Each wheel of a field robot turns on a fixed axle, and this block joins that axle to the suspension arm. Origin: the axle's axis, in the middle of the block; x points away from the arm's pivot, y along the axle.

The axle offers a seat 15 mm in diameter and 28 long, with a flat 6 mm from its axis on the +x side. A plate of 39 x 28 mm presses on the flat, with four holes for M5 at y ±6.5, z ±11.5. The arm's tongue is 18 mm thick, centred on z 0, and ends at x -16; two vertical holes for M6 pass through it at x -29, y ±7.

The wheel's load, 300 N in a shock, acts 65 mm along the axle, and the motor's torque reaches 12 N m. Mud and water are usual. The robot has four wheels, and 800 blocks are needed a year.

The block has to grip a round axle one way and a flat tongue the other, so I mill it from 6061-T6 as a fork with a cross bore, and anodise it.

The slot is 18.1 mm high and 26 deep, and straddles the tongue. With a height of 34 mm each jaw is 8 mm thick. The M6 bolts pass the upper jaw freely and thread into the lower one, so they draw both onto the tongue without loose nuts.

The bore is 15.03 mm. The front face stops at x 5, which cuts the bore open but still wraps more than half of the axle. The axle's flat stands 1 mm proud of that face, so the plate always presses on the axle and never lands on the block first. Its screws have 13 mm of thread, in blind holes that stop 5.6 mm short of the slot. Between bore and slot 8.5 mm of metal remain.

CAD program (CadQuery, mm):

```python
"""Wheel carrier."""

import cadquery as cq

ARM_T = 18
CARRIER_W = 28
CARRIER_H = 34
CARRIER_BACK, CARRIER_FACE, CARRIER_SLOT = 42, 5, 26
CARRIER_BOLTS = [(-29, -7), (-29, 7)]
CLAMP_SCREWS = [(a, b) for a in (-11.5, 11.5) for b in (-6.5, 6.5)]
BEARING_BORE = 15
PITCH = {2.5: 0.45, 3: 0.5, 4: 0.7, 5: 0.8, 6: 1, 8: 1.25}
CLEAR = {2.5: 2.9, 3: 3.4, 4: 4.5, 5: 5.5, 6: 6.6}


def both_sides(half):
    return half + [(x, -y) for x, y in reversed(half)]


def pins(plane, points, d, height):
    return cq.Workplane(plane).pushPoints(points).circle(d / 2).extrude(height)


def tapped(body, plane, points, d, depth):
    """Blind threads below the plane, drilled three pitches deeper."""
    body = body.cut(pins(plane, points, d, -depth))
    return body.cut(pins(plane, points, d - PITCH[d], -depth - 3 * PITCH[d]))


CARRIER_OUTLINE = both_sides([(CARRIER_FACE, CARRIER_H / 2), (4 - CARRIER_BACK, CARRIER_H / 2), (-CARRIER_BACK, CARRIER_H / 2 - 4)])
CLAMP_THREAD = 13


def make_wheel_carrier():
    h, slot = CARRIER_H / 2, ARM_T / 2 + 0.05
    carrier = cq.Workplane("XZ").polyline(CARRIER_OUTLINE).close().extrude(CARRIER_W / 2, both=True)
    carrier = carrier.cut(
        cq.Workplane("XY", origin=(-CARRIER_BACK, 0, 0)).box(2 * CARRIER_SLOT, CARRIER_W + 1, 2 * slot)
    )
    carrier = carrier.cut(
        cq.Workplane("XZ").circle((BEARING_BORE + 0.03) / 2).extrude(CARRIER_W / 2, both=True)
    )
    carrier = carrier.cut(pins(cq.Plane.XY(), CARRIER_BOLTS, CLEAR[6], h))
    carrier = carrier.cut(pins(cq.Plane.XY(), CARRIER_BOLTS, 6, -h))
    face = cq.Plane(origin=(CARRIER_FACE, 0, 0), xDir=(0, 0, 1), normal=(1, 0, 0))
    return tapped(carrier, face, CLAMP_SCREWS, 5, CLAMP_THREAD)


result = make_wheel_carrier()
```
